A ram moves up and down and must not twist. A fixed vertical rod, 40 mm in diameter and 175 mm from the ram's axis, prevents it, running in a bush that travels with the ram. Your part carries that bush. It stands on a steel flange with a 44 mm hole; the flange's top is datum. With the ram fully up, the rod's end is 2 mm below datum. With the ram fully down, it is 143 mm above. The bush is 48 mm outside and 40 mm long, and is pressed in. Towards the ram there is 55 mm free from the rod's axis. The head's drive twists with up to 480 N m. We build 30 a year.

The bush has to stay on the rod at the bottom of the stroke, so it must sit wholly above 143 mm. I place it from 150 to 190 mm, at the top of a tall sleeve. A longer rod with a low bush would run into the flange's support when the ram is up.

The twist gives 480 / 0.175 = 2.7 kN at the bush. With a lever of 170 mm, a 60 × 44 mm tube bears about 31 MPa at its foot, so mild steel will do, and it welds to the flange.

It is turned from tube. The top is bored to 48 mm for 40 mm, which leaves a shoulder for the bush and 6 mm of wall round it. A 0.5 mm chamfer leads the bush in. Below, the 44 mm bore clears the rod by 2 mm all round.

The part in build123d (millimetres):

```python
"""Guide sleeve."""

import math
from build123d import *

SLEEVE_D = 60
SLEEVE_BORE = 44
SLEEVE_H = 190
BUSH_D = 48
BUSH_L = 40


def turned(*corners):
    """A section (diameter, z) for revolving about z; a third number chamfers that corner."""
    with BuildSketch() as sketch:
        Polygon(*[(c[0] / 2, c[1]) for c in corners], align=None)
        for size in {c[2] for c in corners if len(c) > 2}:
            chamfer([v for v in sketch.vertices() if any(c[2:] == (size,) and math.dist((c[0] / 2, c[1]), (v.X, v.Y)) < 1e-4 for c in corners)], size)
    return Plane.XZ * sketch.sketch


def spin(*corners, mode=Mode.ADD):
    revolve(turned(*corners), Axis.Z, mode=mode)


with BuildPart() as p:
    spin((SLEEVE_BORE, 0), (SLEEVE_D, 0), (SLEEVE_D, SLEEVE_H, 1), (BUSH_D, SLEEVE_H, 0.5), (BUSH_D, SLEEVE_H - BUSH_L), (SLEEVE_BORE, SLEEVE_H - BUSH_L))

result = p.part
```
